If a robot's elbow overruns, something soft must stop it before steel meets steel. Angles and radii are from the elbow axis; depths are from the underside of the outer arm.

- Two steel posts hang from the outer arm at radius 49.5 mm, 8.5° to each side of its centre line. They are 13 mm across, with a 14 mm lip from 9 to 10.4 mm deep. They carry the part.
- A third post on the inner arm, up to 14 mm across at radius 47 mm, arrives from either side. First contact is due when its centre is 35° from the centre line.
- Energy about 8 J.
- A fixed flange fills everything inside radius 39.5 mm. The other arm's face is 11 mm down.
- No loose fasteners over the work.
- Dusty indoor air; 150 a year.

An arc round the joint serves both directions with one piece. It spans 26.4° to each side: the third post's 7 mm radius covers 8.6° at radius 47 mm, which makes up the 35°. From there the post is about 8.8 mm away from steel, but TPU fills all of that, and it should be squeezed by no more than about 40%, or 3.5 mm. So 8 J means a mean force of at least 2.3 kN. The peak is higher and has to be tested, and so has the TPU's hardness, which decides whether 3.5 mm is enough.

TPU takes repeated blows and springs back. At 150 a year I mill it from plate instead of paying for a mould. It is 9 mm thick, which fits exactly under the posts' lips, so the posts hold it without any screw of its own. The holes are 12.7 mm for 13 mm posts, and the material grips them.

The inner radius of 40.5 mm leaves 1 mm to the flange, and the outer radius is 58 mm. That leaves 2.1 mm of material outside each hole, and 1.9 mm stands between the two. The corners are rounded to 2.5 mm.

CAD program (build123d, mm):

```python
"""Elbow buffer."""

import math
from build123d import *

ELBOW_SWING = 142
STOP_POST_LIP_D = 14
BUFFER_T, BUFFER_R, BUFFER_HOLE, OVERRUN = 9, 2.5, 12.7, 3
ELBOW_STOP = dict(swing=ELBOW_SWING, post=47, step=26, anchors=(49.5, 8.5), buffer=(40.5, 58))


def polar(radius, angle, centre=(0, 0)):
    return centre[0] + radius * math.cos(math.radians(angle)), centre[1] + radius * math.sin(math.radians(angle))


def anchors(stop):
    return [polar(stop["anchors"][0], side * stop["anchors"][1]) for side in (1, -1)]


ORIGIN = (0, 0)
ON_END = (Align.CENTER, Align.CENTER, Align.MIN)


def rounds(spots, d, z0, z1, mode=Mode.SUBTRACT):
    """Upright holes, or with Mode.ADD bosses, from z0 to z1."""
    with Locations(*[(x, y, min(z0, z1)) for x, y in spots]):
        Cylinder(d / 2, abs(z1 - z0), align=ON_END, mode=mode)


stop = ELBOW_STOP

(inner, outer), half = stop["buffer"], 180 - stop["swing"] - OVERRUN - math.degrees(math.asin(STOP_POST_LIP_D / 2 / stop["post"]))
with BuildPart() as block:
    with BuildSketch() as plan:
        Circle(outer)
        Circle(inner, mode=Mode.SUBTRACT)
        Polygon(ORIGIN, polar(2 * outer, -half), polar(2 * outer, half), align=None, mode=Mode.INTERSECT)
        fillet(plan.vertices().filter_by(lambda v: abs(v.Y) > 1), BUFFER_R)
    extrude(amount=BUFFER_T)
    rounds(anchors(stop), BUFFER_HOLE, 0, BUFFER_T)

result = block.part
```
